A toy robot's head has a round pink ear on each side. Design that ear, one part for both sides; we use 200,000 a year.

Measure outward from the head's mid-plane, on the ear's axis. The head comes in a front and a rear half that close around the ear. Together they leave a round window 33.8 mm across in a boss whose outer face is 49.6 mm out at the window's edge. Behind the window, ribs in both halves form a groove 37.4 mm in diameter, from 45.9 to 47.3 mm out.

The ear should stand visibly proud of the boss. It doesn't turn or carry anything, but a child will try to prise it out, and the toy may land on it from 900 mm. Its colour has to survive scratches.

Since the head closes around it, the ear can be a plain top hat, held by its brim. The brim is 37 mm across and 1.2 mm thick, and sits in the 1.4 mm groove. It is 1.6 mm larger in radius than the window, so it can't be pulled through, and no screw or glue is needed.

The crown is 33.4 mm across, which leaves 0.2 mm all round in the window. It rises 4.2 mm from the brim and so stands about 1.8 mm proud of the boss. A rounded rim surrounds a low dome, so a knock on the edge meets a radius and not a sharp corner.

The part is hollow from behind, with walls of about 1.5 mm, to avoid sink marks on the face. Pink ABS gives toughness and colour all the way through. Being round, the same moulding fits left and right.

CAD program (OpenSCAD, mm):

```openscad
// Ear disc.

$fn = 180;

WALL = 2.0;
THIN_WALL = 1.5;
EAR_D = 33.4;
EAR_FACE = 49.8;
EAR_RISE = 1.6;
EAR_FLANGE_D = 37;
EAR_FLANGE_T = 1.2;
EAR_FLANGE_X = EAR_FACE - WALL - 0.6;  // the outer face of the ear disc's flange

// The centre of the circle through three points.
function arc_centre(a, b, c) =
    let (d = 2 * (a.x * (b.y - c.y) + b.x * (c.y - a.y) + c.x * (a.y - b.y)))
    [(a * a * (b.y - c.y) + b * b * (c.y - a.y) + c * c * (a.y - b.y)) / d,
     (a * a * (c.x - b.x) + b * b * (a.x - c.x) + c * c * (b.x - a.x)) / d];

// Points from a through b to c, for an arc that doesn't cross the centre's -x side.
function arc(a, b, c, steps = 32) =
    let (m = arc_centre(a, b, c),
         radius = norm(a - m),
         from = atan2(a.y - m.y, a.x - m.x),
         to = atan2(c.y - m.y, c.x - m.x))
    [for (i = [0:steps]) let (t = from + (to - from) * i / steps)
        m + radius * [cos(t), sin(t)]];

// A top hat with a raised rim round a low dome. z points outward from the brim's
// outer face, which lies 47.2 mm from the head's mid-plane.
module ear_disc() {
    r = EAR_D / 2;
    top = EAR_FACE + EAR_RISE - EAR_FLANGE_X;

    // the dome: level on the axis, down to the rim's inner edge
    dome_r = r - 2.3;
    dome_h = 0.6;
    sphere_r = (dome_r * dome_r + dome_h * dome_h) / (2 * dome_h);
    dome_angle = asin(dome_r / sphere_r);
    steps = 24;

    rotate_extrude()
        polygon(concat(
            [[0, top - 1.7],
             [r - THIN_WALL - 0.1, top - 2.2],
             [r - THIN_WALL, -EAR_FLANGE_T],
             [EAR_FLANGE_D / 2, -EAR_FLANGE_T],
             [EAR_FLANGE_D / 2, 0],
             [r, 0]],
            arc([r - 0.1, top - 0.8], [r - 1.2, top], [dome_r, top - 0.7]),
            [for (i = [steps - 1:-1:0]) let (t = dome_angle * i / steps)
                [sphere_r * sin(t), top - 0.1 - sphere_r * (1 - cos(t))]]
        ));
}

ear_disc();
```
